Water turns a toy robot's hand through half a turn, and this rod links the piston to the hand's pinion. The bore is 14 mm; the seal stretches over a 5.4 mm head on a 3.7 mm neck. The pinion has 16 teeth of module 1 and is 8 mm long, with its axis 5.9 mm from the bore's axis. At mid-roll the seal's seat is 25.6 mm short of the pinion's centre, and it moves 12.6 mm each way. A fixed guide stands 5.5 mm beyond the bore's axis, on the side away from the pinion. A wall 11.8 mm past the pinion's centre can end the outward stroke. The rack runs out through a slot in that wall, which reaches 5.5 mm beyond the bore's axis toward the guide and ends 2.7 mm to one side of it. Rolling takes about 11 N; with the hand blocked and the lever shoved, up to 73 N. It runs ungreased; 100,000 a year.

Half a turn on an 8 mm pitch radius is 25.1 mm of travel. Ten teeth, centred 25.6 mm from the seat, cover it with some over at each end. Acetal runs on the pinion without grease and moulds the teeth to size.

The rack is 5 mm wide, inside the pinion's 8 mm. Its pitch line lies 2.1 mm off the bore's axis, and its flat back at 6.2 mm. The guide takes the teeth's parting force. At 5.5 mm it and the slot's edge would foul this back, so their designer is asked to move both out 0.9 mm, to 6.4 mm, which leaves the rack 0.2 mm of room.

That leaves 2.85 mm behind the roots, the weak spot. Taken at its worst, 73 N acting 4.8 mm off that section gives about 57 MPa, 52 from bending and 5 from the straight thrust, under acetal's yield of some 65 MPa. In normal rolling it is a sixth of that. A back at 5.3 mm would pass the guide where it stands, but with only 1.95 mm behind the roots the worst would be about 107 MPa, and a hard shove against a blocked hand could bend the rack. The lug does stay at 5.3 mm: as high as the back, its corner would reach 7.3 mm from the bore's axis and foul the bore, whose radius is 7 mm.

A lug on one flank meets the wall about 0.4 mm past the working stroke, so the piston cannot leave its bore. The mould opens sideways, along the teeth, without slides.

CAD program (CadQuery, mm):

```python
"""Roll rack."""

from math import pi, radians, tan
import cadquery as cq

PLAY = 0.2
MODULE, PRESSURE, BACKLASH = 1.0, 20, 0.4
LARGE = 14
DISC_THICK = 1.5
BUTTON_D, BUTTON_END, BUTTON_BACK, STEM_D = 5.4, -4.4, -2.4, 3.7  # the piston head that the cap is stretched over
SPARE = 0.5  # of stroke, allowed before the lug meets the wall
ROLL_TEETH = 16
I2_Z = 5.9
BOX_HALF = 13.5
RACK_HALF = 2.5
RACK_BACK, LUG_BACK = 12.1, 11.2  # from the pinion's axis; the lug lies lower, to clear the bore


def tooth_flanks(middle, pitch_line, way, addendum=1.0):
    """Four corners of a rack's tooth, root to root; it points in the direction way."""
    half = lambda h: (pi * MODULE - BACKLASH) / 4 - h * tan(radians(PRESSURE))
    return [(middle + side * half(h), pitch_line + way * h) for side, h in ((-1, -1.25), (-1, addendum), (1, addendum), (1, -1.25))]


I2_MIDDLE, I2_RACK = -25.6, 43
ROLL_MM = radians(1) * ROLL_TEETH * MODULE / 2  # of the rack, for each degree of roll


def piston(bore):
    """The head that carries the rubber cap; the cap seats on z = 0."""
    button, r = BUTTON_D / 2, (bore - PLAY) / 2
    profile = [
        (0, BUTTON_END),
        (button - 0.6, BUTTON_END),
        (button, BUTTON_END + 0.6),
        (button, BUTTON_BACK - 0.05),
        (STEM_D / 2, BUTTON_BACK),
        (STEM_D / 2, -0.05),
        (r, 0.05),
        (r, DISC_THICK - 0.1),
        (0, DISC_THICK + 0.1),
    ]
    return cq.Workplane("XZ").polyline(profile).close().revolve(360, (0, 0), (0, 1))


def make_roll_rack():
    """Piston head and rack in one. The bore's axis is z, the seal's seat is z = 0, and the teeth point to -y, toward the pinion."""
    pitch_line, back = ROLL_TEETH * MODULE / 2 - I2_Z, RACK_BACK - I2_Z
    teeth = [(v, u) for k in range(-5, 5) for u, v in tooth_flanks(-I2_MIDDLE + (k + 0.5) * pi * MODULE, pitch_line, -1, 0.9)]
    stop = BOX_HALF - 1.6 - I2_MIDDLE - 90 * ROLL_MM - SPARE
    rack = (
        cq.Workplane("YZ")
        .polyline([(back, 1), (0.6, 1), (0.6, 6.5), *teeth, (pitch_line + 1.25, I2_RACK - 1.5), (pitch_line + 1.6, I2_RACK), (back, I2_RACK)])
        .close()
        .extrude(RACK_HALF, both=True)
        .edges("|X").edges(">Z").edges(">Y")
        .fillet(1)
    )
    lug_front = pitch_line + 1.3
    lug = (
        cq.Workplane("XY")
        .box(2.4, LUG_BACK - I2_Z - lug_front, 3, centered=False)
        .translate((-RACK_HALF - 1.4, lug_front, stop - 3))
    )  # ends the stroke
    return piston(LARGE).union(rack).union(lug)


result = make_roll_rack()
```
